Shin and boot of a toy robot's left leg are one hollow body in two halves, and this inner half helps to hold a gear case, a roller and the knee; 100,000 are needed a year. From the floor point under the knee (forward, up), the outer half brings 3.8 mm pegs at 6 and −5, 84 mm, reaching 4 mm past the parting through the knee block's 1 mm half web, and 4.6 mm bosses at −18.5, 55, at 21.5, 32 and at 50.5, 7.8 mm; the gear case, 10.2 mm from the parting, has 3 mm pegs at 7, 21 and 1, 58 mm, a roller 12 mm wide turns on a 2 mm pin, 24 mm long, at 39, 7 mm, a 24 mm tyre turns at −19.5, 12 mm, 10.8 to 16.8 mm out, and the sole needs fixing 17.3 mm out, 2.5 and 29 mm forward. The knee's axis lies 99 mm up. Its block stands in the boot's top, 9.3 mm to each side of the parting, 14.1 mm forward and 10.8 mm back, and the thigh's round cheek, 23.4 mm across, turns beside it from 9.6 to 16 mm out. The knee brings 1 N m, shared by both halves, and the other leg's boot begins beyond 33 mm.

Many pieces meet in this shell, so the main question is which of them locates it. I let the front knee peg do that, in a 4 mm round hole. The rear peg stands in a slot 4.5 mm long, which bears it up and down only. The sockets for the three distant bosses have 0.5 mm of play, so the halves close in spite of moulding scatter.

1 N m over pegs 11 mm apart is 91 N, and this half takes about 45 N at each. A rib 1.3 mm thick under each post leads it into the wall.

Blind holes take the gear case's pegs and the roller pin. The roller's post hangs under a web that carries its load up into the toe cap. A well clears the tyre.

The piece is moulded in ABS with 1.8 mm walls. The band round the foot and the round disc at the ankle stand out from the shell, so both are hollowed from inside to 1.8 mm. Left solid, the band would be up to 3.5 mm thick and the disc's rim 4.2 mm; they would show sink marks and take nearly four and over five times as long to cool. The band's hollow ends 1.8 mm below its upper edge, and the bosses there run on to its wall. I ask the outer half's designer for the same hollows, as that half has the same band and disc. The sole's two pilot holes run across the mould's opening, so one slide from below forms them together with the open underside. Screw heads sit in wells on this side, which faces the other leg.

The model, in FreeCAD:

```python
"""Left boot inner. The origin is the floor point under the knee; forward is -Y, up is +Z, and this half lies on the -X side of the parting."""

import math
import FreeCAD as App
import Part
from FreeCAD import Vector

HIP_Z = 152
THIGH = 53
KNEE_Z = HIP_Z - THIGH
WALL, DRAFT = 1.8, 0.7
SLOPE, STEEP = math.tan(math.radians(DRAFT)), math.tan(math.radians(1.1))  # long bosses take more draft
SHUT_OFF = math.tan(math.radians(3))  # at a window's edge, where core and cavity shut on each other
GAP = 0.15  # at seams and inserts
BIG = dict(pilot=1.8, clear=2.6, well=4.8, boss=4.6, tube=7.4, play=0.2)  # play: of a boss in its socket
FAR = dict(BIG, clear=2.8, play=0.5)  # far from the pegs that locate a shell, socket and hole take up the scatter of 0.2 in that distance
FLOOR, SOCKET = 1.6, 0.8  # under a screw's head; how far a boss enters its mate
X, Y, Z = Vector(1, 0, 0), Vector(0, 1, 0), Vector(0, 0, 1)


def spot(axis, place, w):
    """The point (u, v) of the sketch plane across an axis, at w along it."""
    u, v = place[0], place[1]
    if axis == X:
        return Vector(w, u, v)
    if axis == Y:
        return Vector(u, w, v)
    return Vector(u, v, w)


def unit(v):
    return Vector(v).normalize()


def outline(axis, w, points, grow=0):
    """A closed wire through corners (u, v) or (u, v, radius), moved outward by grow."""
    corners = [Vector(p[0], p[1], 0) for p in points]
    way = math.copysign(1, sum(a.cross(b).z for a, b in zip(corners, corners[1:] + corners[:1])))
    turns = []
    for k, (p, corner) in enumerate(zip(points, corners)):
        come, go = unit(corner - corners[k - 1]), unit(corners[(k + 1) % len(points)] - corner)
        corner = corner + (come + go).cross(Z) * (way * grow / (1 + come.dot(go)))
        if len(p) > 2:
            radius = max(p[2] + grow * math.copysign(1, way * come.cross(go).z), 0.1)
            half = math.acos(come.dot(go)) / 2
            reach = radius * math.tan(half)
            middle = corner + unit(go - come) * (radius / math.cos(half) - radius)
            turns.append((corner - come * reach, middle, corner + go * reach))
        else:
            turns.append((corner,))
    edges = []
    for turn, following in zip(turns, turns[1:] + turns[:1]):
        if len(turn) == 3:
            edges.append(Part.Arc(*[spot(axis, p, w) for p in turn]).toShape())
        if (following[0] - turn[-1]).Length > 1e-4:
            edges.append(Part.LineSegment(spot(axis, turn[-1], w), spot(axis, following[0], w)).toShape())
    return Part.Wire(edges)


def oblong(u0, u1, v0, v1, radius=0):
    return [(u, v, radius) if radius else (u, v) for u, v in ((u0, v0), (u1, v0), (u1, v1), (u0, v1))]


def stadium(place, wide, high):
    return oblong(place[0] - wide / 2, place[0] + wide / 2, place[1] - high / 2, place[1] + high / 2, min(wide, high) / 2)


def symmetric(points):
    """An outline from its half at u > 0."""
    return points + [(-p[0], *p[1:]) for p in reversed(points) if p[0]]


def prism(axis, points, tip, root, grow=0, slope=SLOPE):
    """An outline at tip, which widens by its draft toward root."""
    return Part.makeLoft([outline(axis, tip, points, grow), outline(axis, root, points, grow + slope * abs(root - tip))], True, True)


def lathe(axis, place, profile, seam=37):
    """A revolved feature from (radius, w) corners; the first and the last are joined to the axis. Its seam lies at an angle from u."""
    out = App.Rotation(axis, seam).multVec(Y if axis == X else X)
    corners = [(0, profile[0][1]), *profile, (0, profile[-1][1])]
    points = [spot(axis, place, w) + out * r for r, w in corners]
    return Part.Face(Part.makePolygon(points + points[:1])).revolve(spot(axis, place, 0), axis, 360)


def pin(axis, place, d, tip, root, slope=SLOPE):
    """A round post or hole, d across at its tip, with draft toward its root."""
    return lathe(axis, place, [(d / 2, tip), (d / 2 + slope * abs(root - tip), root)])


def bore(axis, place, d, mouth, end):
    """A blind hole, d across at its mouth, with a lead-in."""
    way = math.copysign(1, end - mouth)
    return lathe(axis, place, [(d / 2 + 0.35, mouth - 0.1 * way), (d / 2, mouth + 0.25 * way), (d / 2 - 0.75 * SLOPE * abs(end - mouth), end)])


def slotted_bore(axis, place, d, long, mouth, end):
    """A blind slot along u, d wide at its mouth, with a lead-in."""
    way = math.copysign(1, end - mouth)
    steps = (0.35, mouth - 0.1 * way), (0, mouth + 0.25 * way), (-0.75 * SLOPE * abs(end - mouth), end)
    return Part.makeLoft([outline(axis, w, stadium(place, long, d), grow) for grow, w in steps], True, True)


def slab(z0, z1, past=0):
    """All on one side of the parting between two heights, with draft."""
    return prism(X, oblong(-80, 80, z0, z1), past, -50, slope=-SLOPE)


def tube(axis, place, screw, joint, root):
    """The boss that takes a screw's head. It meets the other half's boss at joint."""
    return pin(axis, place, screw["tube"], joint - math.copysign(SOCKET, root - joint), root, STEEP)


def well(axis, place, screw, joint, root):
    """Socket, clearance hole and head recess of that boss."""
    way, socket = math.copysign(1, root - joint), (screw["boss"] + screw["play"]) / 2
    clear, head = screw["clear"] / 2, screw["well"] / 2
    return lathe(axis, place, [(socket + 0.15, joint - way * (SOCKET + 0.2)), (socket, joint - way * 0.4), (socket, joint), (clear, joint),
                               (clear, joint + way * FLOOR), (head, joint + way * FLOOR), (head + STEEP * abs(root - joint), root)])


def rooted(features, core):
    """Bosses and ribs, cut off in the middle of the wall on which they stand."""
    return [solid for feature in features for solid in feature.common(core).Solids]


SHIN = [(1, -16, 34.5, 22.6, 9, 9, 4.5, 5.5, 4), (18, -18, 34, 22.4, 9, 9, 5, 6.5, 4), (38, -21.5, 31.5, 21.3, 10, 8.5, 8, 9.5, 2.5),
        (56, -24, 28.5, 20, 10, 8, 9.5, 10, 2), (74, -26, 25, 19, 10, 8, 10, 10, 2), (82, -25.5, 22.5, 18.2, 9.5, 8, 10, 9, 4),
        (88, -23, 19.5, 16.5, 8, 7, 8, 8, 5), (94, -17, 16, 13, 5, 5, 5, 5, 4)]
TOE = [(1, -55.5, 24, 23, 2.7, 2.6, -22), (15, -55, 24, 22.8, 2.7, 2.6, -22), (24, -52.8, 22, 21.8, 2.7, 2.6, -22), (31, -47.5, 18, 19.6, 2.8, 2.6, -20),
       (36, -38, 12, 16.2, 2.9, 2.6, -17), (39, -26, 4, 11, 2.8, 2.6, -12), (40, -16, -2, 5, 2.6, 2.6, -9)]
SKIRT = [(0, -57, 36, 24.4, 2.7, 7, -21), (26, -56.4, 35.5, 23.9, 2.7, 7, -21)]


def oval(u0, u1, height, n0, n1, crown):
    """Control points of half an oval section. Fullness 2 is an ellipse, 6 nearly square. It leans in from the parting, for draft."""
    points = []
    for k in range(17):
        turn, (end, n) = k * math.pi / 16, (u0, n0) if k < 8 else (u1, n1)
        out, up = round(abs(math.cos(turn)), 9) ** (2 / n), height * round(math.sin(turn), 9) ** (2 / n)
        points.append((crown + (end - crown - math.copysign(2 * SLOPE * up, end - crown)) * out, up))
    return points


def facets(u0, u1, height, across0, up0, across1, up1, blend, lean=2 * SLOPE):
    """Control points of half a section with two chamfers, blended at the corners."""
    lean0, lean1 = lean * (height - up0), lean * (height - up1)
    corners = [Vector(u, w, 0) for u, w in ((u0, 0), (u0 + lean0, height - up0), (u0 + across0, height), (u1 - across1, height), (u1 - lean1, height - up1), (u1, 0))]
    points = [corners[0]]
    for a, b in zip(corners, corners[1:]):
        share = blend / math.hypot((b - a).Length, 3 * blend)
        points += [a + (b - a) * share, b - (b - a) * share, b]
    return [(p.x, p.y) for p in points]


def even(rows, step=2.5):
    """Rows at even steps, on curves that pass through the given ones and never overshoot them."""
    gaps = [math.hypot(b[0] - a[0], max(abs(v - u) for u, v in zip(a[1:4], b[1:4]))) for a, b in zip(rows, rows[1:])]
    rates = [[(v - u) / h for u, v in zip(a, b)] for a, b, h in zip(rows, rows[1:], gaps)]
    slopes = [rates[0], *([2 * p * q / (p + q) if p * q > 0 else 0 for p, q in zip(a, b)] for a, b in zip(rates, rates[1:])), rates[-1]]
    out, count = [], min(max(round(sum(gaps) / step), 14), 36)
    for i in range(count):
        s, k = i * sum(gaps) / (count - 1), 0
        while k < len(gaps) - 1 and s > gaps[k]:
            s, k = s - gaps[k], k + 1
        t, h = s / gaps[k], gaps[k]
        out.append([(1 + 2 * t) * (1 - t) ** 2 * a + t * (1 - t) ** 2 * h * p + t * t * (3 - 2 * t) * b + t * t * (t - 1) * h * q
                    for a, b, p, q in zip(rows[k], rows[k + 1], slopes[k], slopes[k + 1])])
    return out


def inset(net, depth):
    """A net of control points, moved inward along its normals. Its edges stay in the parting, and its end rows stay level."""
    moved = []
    for i, row in enumerate(net):
        below, above, line = net[max(i - 1, 0)], net[min(i + 1, len(net) - 1)], []
        for j, p in enumerate(row):
            along = row[j + 1] - row[j - 1] if 0 < j < len(row) - 1 else X
            normal = unit(along.cross(above[j] - below[j]))
            if normal.dot(p - (row[0] + row[-1]) * 0.5) < 0:
                normal = normal * -1
            if j in (0, len(row) - 1):
                normal = unit(normal - X * normal.dot(X))
            line.append(p - normal * depth)
        level = sum(p.z for p in line) / len(line)
        moved.append([Vector(p.x, p.y, level) for p in line] if i in (0, len(net) - 1) else line)
    return moved


def curve(points):
    inner = len(points) - 3
    spline = Part.BSplineCurve()
    spline.buildFromPolesMultsKnots(points, [4] + [1] * (inner - 1) + [4], [k / inner for k in range(inner + 1)], False, 3)
    return spline.toShape()


def half_form(rows, section, depth=0):
    """A smooth half body, depth under the skin. It reaches past the parting, to be trimmed there."""
    past = X * (1 + 0.3 * depth)
    net = [[Vector(-w, u, row[0]) for u, w in section(*row[1:])] for row in even(rows)]
    net = [[row[0] + past, *row, row[-1] + past] for row in (inset(net, depth) if depth else net)]
    wires = [Part.Wire([curve(row), Part.LineSegment(row[-1], row[0]).toShape()]) for row in net]
    return Part.makeLoft(wires, True, False, False, 8)


def limb(rows, section, z0, z1, depth=0):
    """A half shell's outside, or the room in it, between two heights."""
    return half_form(rows, section, depth).common(slab(z0, z1, past=3 if depth else 0))


MODULE = 0.5
LEAVES = 10
TRAIN_TEETH = (26, 26, 28)
RUNNING = 2.15
TYRE_D = 24
WHEEL_WIDE = 6
WHEEL_X = 10.8
AXLE = (19.5, TYRE_D / 2)
ROLLER_D, ROLLER_WIDE = 14, 12
ROLLER = (-39, ROLLER_D / 2)
TRAIN_ANGLES = (150, 180, 113)  # from the axle to each next pin
GEAR_PINS = [AXLE]
for teeth, angle in zip(TRAIN_TEETH, TRAIN_ANGLES):
    apart = MODULE * (teeth + LEAVES) / 2
    GEAR_PINS.append((GEAR_PINS[-1][0] + apart * math.cos(math.radians(angle)), GEAR_PINS[-1][1] + apart * math.sin(math.radians(angle))))
MOTOR_Y = GEAR_PINS[3][0]
CASE_HALF = 10.2
CASE_PEGS = [(-7, 21), (MOTOR_Y, 58)]
PEG = 3
RIM_Z = 3.5
SHIN_TOP = 92.7
ANKLE = (10, 31)
ANKLE_DISC = [(16.8, 16), (16.5, 22.3), (14, 25.5), (10.2, 25.5), (8.8, 24)]
ANKLE_ROOM = [(14.9, 15), (14.7, 21.7), (13.1, 23.7), (11, 23.7), (9.6, 22.2)]  # follows the disc at a wall's distance
SKIRT_EDGE = [(-62, 10.4, 6), (-53.6, 10.2, 12), (-50, 10, 16), (-44, 9.8, 20), (-30, 9.8, 23), (-20.5, 18, 23), (3, 17.5, 23), (20, 17.5, 22.5), (25, 12, 22), (28, 12, 21.5), (31, 16, 20), (40, 16, 17)]
TOE_TAB = [(0, 6), (14, 6), (7.6, 13.6), (0, 13.8)]
SHIN_PANEL = symmetric([(0, 81.5, 30), (13.4, 79.5, 8), (14.4, 28)])
BOOT_SCREWS = [(18.5, 55), (-21.5, 32), (-50.5, 7.8)]  # at calf, instep and toe, from the inner side
SOLE_SCREWS, SOLE_BOSS_Z = [(17.3, -2.5), (17.3, -29)], (5.6, 13.8)
KNEE_PEGS, KNEE_PEG = [(-6, -15), (5, -15)], 3.8  # from the knee axis
BLOCK_HALF, BLOCK_WEB = 9.3, 1
KNEE_WINDOW = (-14.2, 10.9)  # front and rear edge, beside the block's cheeks
KNEE_GUARD = [(12.5, KNEE_Z - 8), (15.3, KNEE_Z - 8), (15.3, KNEE_Z + 3.2, 0.8), (12.5, KNEE_Z + 3.2, 0.8)]


def boot_form(depth=0):
    """Shin and toe, or the room in them, which takes in the skirt's."""
    low = 2 if depth else RIM_Z
    form = limb(SHIN, facets, low, SHIN_TOP - depth, depth).fuse(limb(TOE, oval, low, 50, depth))
    if depth:
        form = form.fuse(skirt(depth))
    return form.removeSplitter()


def skirt(depth=0):
    """A band round the boot whose upper edge falls away outward, or the room in it, which reaches past the parting and the rim."""
    past, low = 1 if depth else 0, RIM_Z - 2 * depth

    def edge(x, foot):
        return outline(X, -x, [(SKIRT_EDGE[0][0], foot), *((y, z + 0.3 * (w - x)) for y, z, w in SKIRT_EDGE), (SKIRT_EDGE[-1][0], foot)], -depth)

    def tab(y, rise):
        return outline(Y, y, [(-x or past + depth, z + rise * (z > TOE_TAB[0][1])) for x, z in TOE_TAB], -depth)

    band = Part.makeLoft([edge(-past, low), edge(26, low + 26 * SLOPE)], True, True)
    under = band.fuse(Part.makeLoft([tab(-58, 0), tab(-50, 2.8)], True, True)).removeSplitter()
    return half_form(SKIRT, oval, depth).common(under)


def boot_openings():
    """Room for the knee block and the knee's cheek."""
    return [prism(X, oblong(*KNEE_WINDOW, SHIN_TOP - 4, KNEE_Z + 6), -(BLOCK_HALF + GAP), 1, slope=SHUT_OFF),
            lathe(X, (0, KNEE_Z), [(12.4, -7), (11.85, -12.7), (10.9, -15.2), (10.6, -19)])]


def wheel_well():
    return lathe(X, AXLE, [(TYRE_D / 2 + 1.1, 1), (TYRE_D / 2 + 0.8, -(WHEEL_X + WHEEL_WIDE - 0.4)), (TYRE_D / 2 - 0.2, -(WHEEL_X + WHEEL_WIDE + 0.7))], seam=-80)


def boot_half():
    pegs = [(y, KNEE_Z + z) for y, z in KNEE_PEGS]
    part = boot_form()
    panel = half_form(SHIN, facets, -0.35).common(prism(Y, SHIN_PANEL, -30, -10, -0.6, 0.1)).common(slab(20, 90))
    part = part.fuse(panel).removeSplitter()
    part = part.fuse([skirt(), lathe(X, ANKLE, [(r, -x) for r, x in ANKLE_DISC], seam=-80), prism(X, KNEE_GUARD, -11, 0)]).removeSplitter()
    # The disc's room ends level at its foot, which leaves a sound rib over the skirt's room
    part = part.cut([boot_form(WALL), lathe(X, ANKLE, [(r, -x) for r, x in ANKLE_ROOM], seam=-80).common(slab(17, 60))])
    part = part.cut([*boot_openings(), wheel_well()])
    inside = [pin(X, place, 5.6, -(CASE_HALF + 0.05), -30) for place in CASE_PEGS]
    # The roller's post, under a web that leads its load up into the toe cap
    inside += [pin(X, ROLLER, 5, -(ROLLER_WIDE / 2 + 0.3), -30), prism(X, oblong(ROLLER[0] - 0.7, ROLLER[0] + 0.7, ROLLER[1], 40), -(ROLLER_WIDE / 2 + 0.7), -30)]
    inside += [prism(X, oblong(y - 2.1, y + 2.1, *SOLE_BOSS_Z), -(x - 2.2), -30) for x, y in SOLE_SCREWS]
    inside += [tube(X, place, BIG, -SOCKET, -30) for place in BOOT_SCREWS]
    # Posts grip the knee block's web, each on a rib that takes the couple of the knee's stop
    for y, z in pegs:
        rib = prism(X, oblong(y - 0.65, y + 0.65, z - 10, z - 1.8), -(BLOCK_WEB + 0.5), -30)
        inside.append(pin(X, (y, z), KNEE_PEG + 2.4, -BLOCK_WEB, -30).fuse(rib))
    part = part.fuse(rooted(inside, boot_form(WALL / 2))).removeSplitter()
    holes = [bore(X, place, PEG + 0.2, -(CASE_HALF + 0.05), -18) for place in CASE_PEGS]
    holes += [bore(X, ROLLER, RUNNING + 0.05, -(ROLLER_WIDE / 2 + 0.3), -12.4)]
    holes += [bore(Z, (-x, y), BIG["pilot"], SOLE_BOSS_Z[0] - 0.1, SOLE_BOSS_Z[1] - 1) for x, y in SOLE_SCREWS]
    holes += [well(X, place, FAR, -SOCKET, -30) for place in BOOT_SCREWS]
    # The front peg locates the halves; the rear one stands in a slot, which bears it up and down only
    holes += [bore(X, pegs[0], KNEE_PEG + BIG["play"], -BLOCK_WEB, -14), slotted_bore(X, pegs[1], KNEE_PEG + BIG["play"], KNEE_PEG + 0.7, -BLOCK_WEB, -14)]
    return part.cut(holes)


result = boot_half()
Part.show(result)
```
